- Locks a robot joint's motor when power fails, by rising between the arms of a steel star on the shaft.
- Datum: the fixed shield's face, z = 0, on the axis of a well 7 mm across and 7 mm deep.
- The star turns between z = 0.5 and 2.0. Its arm tips pass 1.95 mm short of the well's axis.
- A solenoid's plunger ends at z = 8 and holds the part down; it gives way by 2.5 mm.
- A spring 3.6 mm across stands on the well's floor, 5.5 mm long when pressed.
- A washer at z = 3.0 or 3.2, by joint size, reaches as far as the arm tips.
- A caught arm pushes sideways with up to 90 N, with a knock.
- Any attitude, 6,000 a year.

The same pin must let the star pass when down and block it when up, so it has two diameters. Down, the barrel's top is flush with the shield and only a 2.5 mm neck stands beside the star, 0.7 mm clear of the arms. Lifted by 2.5 mm, the 6.84 mm barrel covers the star's whole thickness and overlaps the arms by 1.5 mm. It stays under the washer, and 3.4 mm of it stay guided in the well.

The neck is 8 mm long, to meet the plunger. The barrel is 6.5 mm long, and a 4 mm bore, 5 deep, hides the spring inside it, so the well stays shallow.

Everything is round, so it is turned in one piece. Type 420 hardens to 50 HRC against the knocks and doesn't rust in its well.

CAD program (CadQuery, mm):

```python
"""Brake pin. Origin on the barrel's lower end, which lies 6.5 mm below the shield's face when the pin is held down."""

import cadquery as cq

PIN_D = 7
PIN_L = 6.5
PIN_NECK_D = 2.5
PIN_NECK_L = 8
PIN_BORE = 4
PIN_BORE_L = 5


def brake_pin():
    """Held down, only the neck stands beside the star; the spring inside lifts the barrel between its arms."""
    r = PIN_D / 2 - 0.08
    return (
        cq.Workplane("XY")
        .circle(r)
        .extrude(PIN_L)
        .faces("<Z or >Z")
        .edges()
        .chamfer(0.3)
        .faces(">Z")
        .workplane()
        .circle(PIN_NECK_D / 2)
        .extrude(PIN_NECK_L)
        .faces(">Z")
        .edges()
        .chamfer(0.3)
        .faces("<Z")
        .workplane()
        .hole(PIN_BORE, PIN_BORE_L)
    )


result = brake_pin()
```
